Round the main brush of a robot vacuum goes a soft cover that wipes fine dust off the floor and holds two rows of bristles; 500,000 are needed a year. It sits on a rigid ABS core 22 mm across and 165 mm long that turns at 1,350 rpm, 19 to 20 mm above a hard floor, in a chamber of 21 mm radius, and 1 mm guard wires cross under it 28.5 mm either side of the middle, 16.1 mm from the axis. The bristles come as flexible strips with a base 1.2 mm thick and, square to their length, 3.7 mm wide, two rows on opposite sides, wound 160° from the middle to each end, and end caps close the core afterwards.

The cover must flex at the tips and never slip on the core, so TPE is moulded over the ABS. A 1.2 mm sleeve joins everything.

Two blades stand midway between the bristle rows and follow the same winding. With four rows 90° apart and 160° of twist, each half always has a row facing the floor, so the brush does not thump. The winding is mirrored at the middle, which makes a chevron.

In a cut across the axis, the blades taper from 1.8 mm at the root to 1 mm at the tip; square to the wound blade, the tip is 0.83 mm thick. They reach 19.5 mm radius. At the brush's lowest position they bend by 0.5 mm; at its highest they just clear the floor. At each wire a 3.2 mm gap cuts them down to 14.5 mm radius, 1.6 mm clear of it.

Pairs of hooked rails form a T-slot for each bristle strip. The strips are screwed in from the ends. Square to the strip, the base is 3.7 mm wide and the slot's mouth about 2.4 mm, which holds them in.

The model, in CadQuery:

```python
"""Roller blades."""

from math import cos, radians, sin
import cadquery as cq

ROLLER_L = 165
CORE_D = 22
SLEEVE_D = 24.4
BLADE_R = 19.5
TWIST = 160
BRISTLE_ROWS = (-55, 125)
WIRE_PITCH = 57


def polar(r, angle):
    return r * cos(radians(angle)), r * sin(radians(angle))


def ring(outer, inner, x0, x1):
    return cq.Workplane("YZ").workplane(offset=x0).circle(outer / 2).circle(inner / 2).extrude(x1 - x0)


def wound(points):
    """A section wound from the roller's middle to its +x end."""
    return (
        cq.Workplane("XY")
        .polyline(points)
        .close()
        .twistExtrude(ROLLER_L / 2, TWIST)
        .rotate((0, 0, 0), (0, 1, 0), 90)
    )


def chevron(points):
    half = wound(points)
    return half.union(half.mirror("YZ"))


blades = ring(SLEEVE_D, CORE_D, -ROLLER_L / 2, ROLLER_L / 2)

blade = chevron([(SLEEVE_D / 2 - 0.5, -0.9), (BLADE_R, -0.5), (BLADE_R, 0.5), (SLEEVE_D / 2 - 0.5, 0.9)])
for s in (1, -1):
    blade = blade.cut(ring(50, 2 * 14.5, s * WIRE_PITCH / 2 - 1.6, s * WIRE_PITCH / 2 + 1.6))
for a in BRISTLE_ROWS:
    blades = blades.union(blade.rotate((0, 0, 0), (1, 0, 0), a + 90))

# a T-slot for each strip of bristles, whose ends the caps shut
r = SLEEVE_D / 2
rail_points = ((r - 0.3, 9.4), (r - 0.3, 15), (r + 2.1, 12.5), (r + 2.1, 5.6), (r + 1.25, 5.6), (r + 1.25, 9.4))
for s in (1, -1):
    rail = chevron([polar(radius, s * angle) for radius, angle in rail_points])
    for a in BRISTLE_ROWS:
        blades = blades.union(rail.rotate((0, 0, 0), (1, 0, 0), a))

result = blades
```
